- Needed: 20,000 a year, to keep a pipette carousel from tipping and to carry its feet.
- Datum: the top face, on which the column's three ears stand.
- Around it: a skirt 179 mm across inside at the datum, reaching 7.5 mm down.
- Above it: the base's socket wall, 41.5 mm across outside, ends level with the datum and must not bear on this part. Spills come down inside it.
- Three 3.5 mm screws, heads 6.6 mm, pass up at 120° on a 30.5 mm radius.
- Below: six stick-on feet, 12 mm across and 6 mm high, on a 77 mm radius.
- The rest of the stand weighs 0.38 kg, centred 160 mm above the bench. Four neighbouring 130 g pipettes hang 80 mm out and 250 mm up.
- It must stand on a 10° slope; empty stand at most 1.1 kg.
- Damp; ethanol and dilute bleach may reach it.

Without added weight the loaded stand tips at about 9°, so this part has to be heavy and low. A flat steel disc does that in the least height. At 178 mm it fills the skirt with 0.5 mm to spare a side.

At 3 mm thick it weighs π/4 × (178² − 44²) × 3 × 0.00785 = 550 g. The stand then tips at about 19° and weighs 0.93 kg empty. A 4 mm plate would take it to 1.11 kg, over the limit.

The 44 mm centre hole clears the socket wall, so the plate bears on the ears, and it lets spills out. Three 4.2 mm holes pass the screws.

I blank and pierce it from DC01 sheet, since every hole is wider than the sheet is thick. Tumbling takes off the burrs and rounds the edges, where powder would otherwise lie thin. Zinc plating would guard against damp, but dilute bleach can come down with the spills through the centre hole, and it eats zinc and then rusts the steel. So the finish is an epoxy powder coat 0.08 mm thick all over, which withstands damp and splashes of ethanol and dilute bleach. The plate hangs by a screw hole while it is coated, and the hook leaves a bare mark there. A screw head would hide the mark but not keep bleach out, so a dab of epoxy paint closes it first. The coat leaves 0.4 mm a side in the skirt and 4.0 mm holes for the screws. The model below gives the bare steel's sizes, to which the plate is blanked.

The model, in CadQuery:

```python
"""Ballast. It fills the base's skirt; the socket drains through its middle.
The underside is at z = 0; the datum, the top face, is at z = 3.
Sizes are of the bare steel; the epoxy powder coat adds 0.08 mm all over."""

import cadquery as cq

BALLAST_D, BALLAST_T, DRAIN_D = 178, 3, 44
SCREWS, SCREW_AT, SCREW_HOLE = 3, 30.5, 4.2

result = (
    cq.Workplane("XY")
    .circle(BALLAST_D / 2)
    .circle(DRAIN_D / 2)
    .extrude(BALLAST_T)
    .faces(">Z")
    .workplane(origin=(0, 0, BALLAST_T))
    .polarArray(SCREW_AT, 0, 360, SCREWS)
    .hole(SCREW_HOLE)
)
```
